- Snap spring of a changeover contact, 1 A at 30 V. Pushed as slowly as 0.1 mm/s, the contact must still jump.
- Distances run forward from the rear pivot, a V-notch facing backward.
- Front pivot: V-notch facing forward, at 12.7 mm and 0.2 lower. Both notches are 90°, 0.4 deep, and cut in two upright cheeks, 6.7 apart outside and 5.7 inside. Between 2.1 and 10.6 the cheeks dip to 1.2 below the flat blade's underside.
- Button: rounded tip 2.3 across, at 8.5, pushing down 0.9. Trip near 0.5, reset within 0.3 of it.
- Moving contact: 1.2 rivet shank, 2.5 heads, at 23.5. It rests against an upper stop and jumps 0.6 to a lower one.
- Room: from −1.9 to 26.1 long, 10.9 wide; 1 above, but 4 between 11 and 21.
- 10 million operations, −10 to +80 °C.
- 100,000 a year.

One strip has to be spring, pivot and conductor for 10 million operations. Beryllium copper has the fatigue strength and carries 1 A. It is stamped 0.15 thick from mill-hardened strip.

Two legs run forward past the cheeks, with a bowed tongue between them. The tail hooks into the rear notches and the tongue pushes back into the front ones. Free, the tongue is 0.45 too long; sprung in, it thrusts with an estimated 10 N. The legs carry that at 10 / (2 × 1 × 0.15) = 33 MPa in tension.

The tongue's seat lies 0.2 below the legs, so its thrust holds the contact up. When the button bends the legs past that seat, the force reverses and the contact jumps.

- The button presses on a bridge 2.4 long.
- The tongue's 6.8 shoulders bear on the cheeks, and a 5.4 tab between them keeps it central.
- The legs are 1 wide for easy bending and widen toward their roots. The slits end in 0.7 radii, where I estimate 500 MPa, to be tested.

The model, in build123d:

```python
"""Blade. The origin lies 16.5 forward of the rear pivot, at the middle of the legs' thickness; +X is forward, +Z up."""

from math import radians, tan
from build123d import *

AXIS_X = -8
BLADE_T = 0.15
BLADE_W = 10
BLADE_R = 1
TAIL_X = -17.8
NOSE_X = 8.8
HOOK_X, NOTCH_X, ROOT_X, CONTACT_X = -16.5, -3.8, 4, 7  # the blade's rear seat, the tongue's seat and root, the contacts
TONGUE_W, TONGUE_RADII, TONGUE_ANGLE, TONGUE_RISE = 6.8, (0.8, 3.5, 0.8), 35, 2.1
OFFSET, PRELOAD = 0.2, 0.45  # the tongue's seat lies so far under the legs; free, the tongue is so much too long, and thrusts with 10 N
TAB_W, TAB_L, HOOK_W, HOOK_R, BRIDGE_L = 5.4, 0.5, 7.2, 0.25, 2.4
LEG_W, TAPER_X, SLIT_R = 1, 2.2, 0.7  # slender legs that widen to their roots, where the stress is 500 +-100 MPa at the slits' round ends
CONTACT_HOLE = 1.3
KNEE_X, SLOPE = ROOT_X - 0.4, tan(radians(TONGUE_ANGLE))
TONGUE_LINE = [(ROOT_X, 0), (KNEE_X, 0), (KNEE_X - TONGUE_RISE / SLOPE, TONGUE_RISE),
               (KNEE_X - (2 * TONGUE_RISE + OFFSET) / SLOPE, -OFFSET), (NOTCH_X - PRELOAD - TAB_L, -OFFSET)]
LEG_EDGE = [(AXIS_X + BRIDGE_L / 2, BLADE_W / 2 - LEG_W, BLADE_R), (TAPER_X, BLADE_W / 2 - LEG_W, 2), (5.7, 3.1, SLIT_R), (5.1, 1.5, SLIT_R)]
TONGUE_EDGE = [(TAPER_X, TONGUE_W / 2), (NOTCH_X - PRELOAD, TONGUE_W / 2), (NOTCH_X - PRELOAD, TAB_W / 2), (NOTCH_X - PRELOAD - TAB_L, TAB_W / 2)]


def bent(line, t, radius, width):
    """A strip bent along its middle line, with one inner radius or one for each bend."""
    with BuildPart() as strip:
        with BuildLine(Plane.XZ) as path:
            FilletPolyline(*line, radius=[r + t / 2 for r in radius] if isinstance(radius, tuple) else radius + t / 2)
        with BuildSketch(Plane(path.wire() @ 0, x_dir=(0, 1, 0), z_dir=path.wire() % 0)):
            Rectangle(width, t)
        sweep()
    return strip.part


with BuildPart() as blade:  # the tongue is drawn free, so its shoulders reach PRELOAD into the cheeks
    with BuildSketch():
        with Locations(((TAIL_X + NOSE_X) / 2, 0)):
            RectangleRounded(NOSE_X - TAIL_X, BLADE_W, BLADE_R)
        with Locations((ROOT_X, 0)):
            Rectangle(ROOT_X - TONGUE_LINE[-1][0] + 1, TONGUE_W, align=(Align.MAX, Align.CENTER), mode=Mode.SUBTRACT)
    extrude(amount=BLADE_T / 2, both=True)
    add(bent(TONGUE_LINE, BLADE_T, TONGUE_RADII, TONGUE_W))
    with BuildSketch() as cuts:
        with Locations((HOOK_X, 0)):
            Rectangle(AXIS_X - BRIDGE_L / 2 - HOOK_X, HOOK_W / 2, align=Align.MIN)
        Polygon((LEG_EDGE[0][0], 0), (TONGUE_EDGE[-1][0], 0), *[corner[:2] for corner in reversed(LEG_EDGE + TONGUE_EDGE)])
        for x, y, radius in [(HOOK_X, HOOK_W / 2, HOOK_R), (AXIS_X - BRIDGE_L / 2, HOOK_W / 2, BLADE_R), *LEG_EDGE]:
            fillet(cuts.vertices().sort_by_distance((x, y))[0], radius)
        mirror(about=Plane.XZ)
    extrude(amount=TONGUE_RISE, both=True, mode=Mode.SUBTRACT)
    with Locations((CONTACT_X, 0)):
        Hole(CONTACT_HOLE / 2)

result = blade.part
```
